At each end of a robot's upper arm tube, a bolted flange leaves an open seam with screw heads in it. A cover is needed that keeps splashes and dust out.

- Datum: the joint housing's end face, z = 0; the housing is 88 mm across there.
- From z = 0 to 4 mm lies the flange's rim, 84 mm in diameter.
- From 4 to 8 mm lies a plastic ring, 84.1 mm in diameter.
- At z = 8 mm the arm tube begins, 86 mm in diameter.
- Cover both rim and ring; stay within 92 mm diameter.
- These parts don't move against each other.
- A technician must be able to move it aside onto the tube by hand and put it back, many times.
- Traces of grease and oil; workshop air.
- 8,000 a year.

Nothing moves under this cover, so a plain elastic band is enough, held by its own tension. It needs no fastener and comes aside with the fingers.

The slack bore is 82.4 mm. On the 84 mm seat it is stretched by 2%, which keeps it snug. Moved onto the 86 mm tube it stretches by 4%, which rubber bears many times.

The band is 7.7 mm wide in an 8 mm space, so it lies flat between housing and tube and covers both the rim and the ring. The wall is 2.4 mm. Stretched, it stands about 1.4 mm above the tube, enough for a fingertip to catch, and ends near 89 mm diameter, inside the limit.

NBR withstands the grease and oil. The ring is compression moulded, with a plain rectangular section that needs only a simple mould. It is a splash guard and doesn't seal against pressure.

CAD program (CadQuery, mm):

```python
"""Neck flat ring."""

import cadquery as cq


class NECK:
    """The large joint as shoulder and elbow have it: its casting necks down to the upper tube."""
    flange_t = 4


SEAM = 4  # gap under the black band, through which a spanner reaches the hexagon screws
BAND_T, BAND_STRETCH = 1.6, 0.8
UPPER_TUBE_R = 43
UPPER_SLIDE_R, UPPER_BAND = UPPER_TUBE_R - 1, NECK.flange_t + SEAM  # at each end a black ring covers the flange's rim and its screws


def flat_ring(seat, width=SEAM):
    """Its bore is that of the slack ring."""
    return (
        cq.Workplane("XY", origin=(0, 0, 0.1))
        .circle(seat + BAND_T)
        .circle(seat - BAND_STRETCH)
        .extrude(width - 0.3)
    )


result = flat_ring(UPPER_SLIDE_R, UPPER_BAND)
```
